- Foot of a 23 kg wafer robot; lift thrust up to 450 N. 300 a year.
- Datum: centre of the top face, x right, y rear. The covers above are 220 mm square.
- Table: four M6 bolts from below at (±101, ±84). Levelling at (±101, ±101).
- Uprights: M5 at (±100.5, ±37), 6 mm dowel at (100.5, -26).
- Lift bracket: M5 at (22, -92), (6, -57), (-47, -96), (-52, -42); 6 mm dowels at (-6, -55), (-35, -98).
- M4: bumpers (±62.5, 0), board tray (-60, 85), (20, 85). M3: cover blocks (±9, ±104.5).
- A 60 mm fan at (65.8, -65.8), M4 on a 50 mm square turned 45°, blows down; with the table beneath, air must leave at the rear edge.
- Screw and pulley end 2.5 mm above the plate at (0, -82) and (-67, -67). A new belt must pass beneath.
- The machine's earth lead arrives at the rear edge, M4. From an M3 lug on top, at (-66, 58), a lead carries the earth on to the board tray.

Everything is located from this plate, so I mill it from 6061-T6 plate and anodise it. Anodising insulates, so the seats of the earth screw and the earth lug are masked and stay bare. The thickness follows from the underside. The fan's air needs a duct, and I cut one 78 mm wide and 8 mm deep to the rear edge. In 16 mm that leaves an 8 mm floor, pierced by ten 11 mm vents under the fan. The same 16 mm takes the table's M6 threads blind, 10 mm deep, so no bolt comes up into the machine.

The M10 levelling threads stand only 17 mm from those bolts. Pulling a bolt tight therefore bends the plate little. The M5 heads sink 6 mm into the underside, clear of the table.

Two wells, 33 mm across and 4 mm deep, raise the gap under the pulleys to 6.5 mm, enough to work a belt through. The earth thread goes into the rear edge, 40 mm left of centre and clear of the duct.

The part in CadQuery (millimetres):

```python
"""Base plate. z = 0 is the underside; the brief's datum, the top face, is at z = 16."""

import math
import cadquery as cq

WIDTH = 220
BASE_T = 16
BASE_CORNER = 2
SHEET = 1.52
INSIDE = WIDTH / 2 - SHEET
LEVEL_PITCH = 202
HOLD_DOWN, HOLD_DOWN_DEPTH, HOLD_DOWN_Y = 6, 10, 84  # the table's four bolts go up into the base, each close beside a levelling screw
BLOCK_T = 8
BLOCK_PITCH = 18
UPRIGHT_T = 16
UPRIGHT_X = INSIDE - UPRIGHT_T / 2
FOOT_SCREW_Y = 37
DOWEL = 6
FOOT_DOWEL = (UPRIGHT_X, -26)
FAN_R = 93
FAN_PITCH = 50
VENT_R = 21.5
VENT_D = 11
VENTS = 10
DUCT_X, DUCT_Y, DUCT_W, DUCT_H = 53, -45, 78, 8  # the fan's way out, under the base to its rear edge
BELT_WELL_D, BELT_WELL_DEPTH = 33, 4  # a new lift belt passes under the pulleys here
SCREW_Y = -82
LIFT_CENTRES = 69
LIFT_BELT_ANGLE = 167.6
BRACKET_POSTS = [(22, -92), (6, -57), (-47, -96), (-52, -42)]
BRACKET_DOWELS = [(-6, -55), (-35, -98)]  # beside the second and third post: they set the screw to the right rail
FOOT_BUMPER_X = 62.5
TRAY_FOOT_SCREWS = [(-60, 85), (20, 85)]
EARTH_SCREW_AT = (-40, WIDTH / 2, BASE_T / 2)
BASE_LUG = (-66, 58)
METRIC = {2.5: (0.45, 2.9, 5), 3: (0.5, 3.4, 6.5), 4: (0.7, 4.5, 8), 5: (0.8, 5.5, 9.5), 6: (1, 6.6, 11), 10: (1.5, 11, 18)}
TIGHT = 0.02

# The drilled faces, each looking out of the plate
TOP = cq.Plane(origin=(0, 0, BASE_T), xDir=(1, 0, 0), normal=(0, 0, 1))
UNDERSIDE = cq.Plane(origin=(0, 0, 0), xDir=(1, 0, 0), normal=(0, 0, -1))
EARTH_FACE = cq.Plane(origin=EARTH_SCREW_AT, xDir=(1, 0, 0), normal=(0, 1, 0))


def polar(r, angle, x=0, y=0):
    return x + r * math.cos(math.radians(angle)), y + r * math.sin(math.radians(angle))


def ring_of(r, count, start=0, x=0, y=0):
    return [polar(r, start + 360 * k / count, x, y) for k in range(count)]


def square_of(pitch, x=0, y=0, turn=0):
    return ring_of(pitch / math.sqrt(2), 4, 45 + turn, x, y)


def beneath(points):
    """Points of the plate as seen from the underside, where y runs the other way."""
    return [(x, -y) for x, y in points]


def drilled(body, face, points, d, depth):
    return body.cut(cq.Workplane(face).pushPoints(points).circle(d / 2).extrude(-depth))


def tapped(body, face, points, m, depth):
    """Blind threads, drilled three pitches deeper."""
    body = drilled(body, face, points, m, depth)
    return drilled(body, face, points, round(m - METRIC[m][0] + 0.001, 1), depth + 3 * METRIC[m][0])


def cleared(body, face, points, m, depth, sink=0):
    body = drilled(body, face, points, METRIC[m][1], depth)
    if sink:
        body = drilled(body, face, points, METRIC[m][2], sink)
    return body


LIFT_MOTOR = polar(LIFT_CENTRES, LIFT_BELT_ANGLE, 0, SCREW_Y)
FAN_AT = polar(FAN_R, -45)
BLOCK_SCREWS = [(i * BLOCK_PITCH / 2, j * (INSIDE - BLOCK_T / 2)) for j in (-1, 1) for i in (-1, 1)]
HOLD_DOWNS = [(i * LEVEL_PITCH / 2, j * HOLD_DOWN_Y) for i in (-1, 1) for j in (-1, 1)]


def over_uprights(y):
    return [(i * UPRIGHT_X, j * y) for i in (-1, 1) for j in (-1, 1)]


plate = (
    cq.Workplane("XY")
    .box(WIDTH, WIDTH, BASE_T, centered=(True, True, False))
    .edges("|Z")
    .chamfer(BASE_CORNER)
)
plate = drilled(plate, TOP, square_of(LEVEL_PITCH), 10, BASE_T)

fan_well = cq.Workplane("XY").center(*FAN_AT).circle(VENT_R + VENT_D / 2 + 2).extrude(DUCT_H)
duct = (
    cq.Workplane("XY")
    .center(DUCT_X, WIDTH / 2)
    .slot2D(2 * (WIDTH / 2 - DUCT_Y) + DUCT_W, DUCT_W, 90)
    .extrude(DUCT_H)
)
plate = plate.cut(fan_well).cut(duct)

plate = drilled(plate, TOP, [(0, SCREW_Y), LIFT_MOTOR], BELT_WELL_D, BELT_WELL_DEPTH)
plate = drilled(plate, TOP, [FOOT_DOWEL, *BRACKET_DOWELS], DOWEL - TIGHT, BASE_T)
plate = drilled(plate, TOP, ring_of(VENT_R, VENTS, 0, *FAN_AT), VENT_D, BASE_T)
plate = cleared(plate, UNDERSIDE, beneath(over_uprights(FOOT_SCREW_Y) + BRACKET_POSTS), 5, BASE_T, 6)
plate = tapped(plate, UNDERSIDE, beneath(HOLD_DOWNS), HOLD_DOWN, HOLD_DOWN_DEPTH)
plate = tapped(plate, TOP, [*BLOCK_SCREWS, BASE_LUG], 3, 6)
plate = tapped(plate, EARTH_FACE, [(0, 0)], 4, 11)
plate = tapped(plate, TOP, square_of(FAN_PITCH, *FAN_AT, 45) + ring_of(FOOT_BUMPER_X, 2) + TRAY_FOOT_SCREWS, 4, 11.2)

result = plate
```
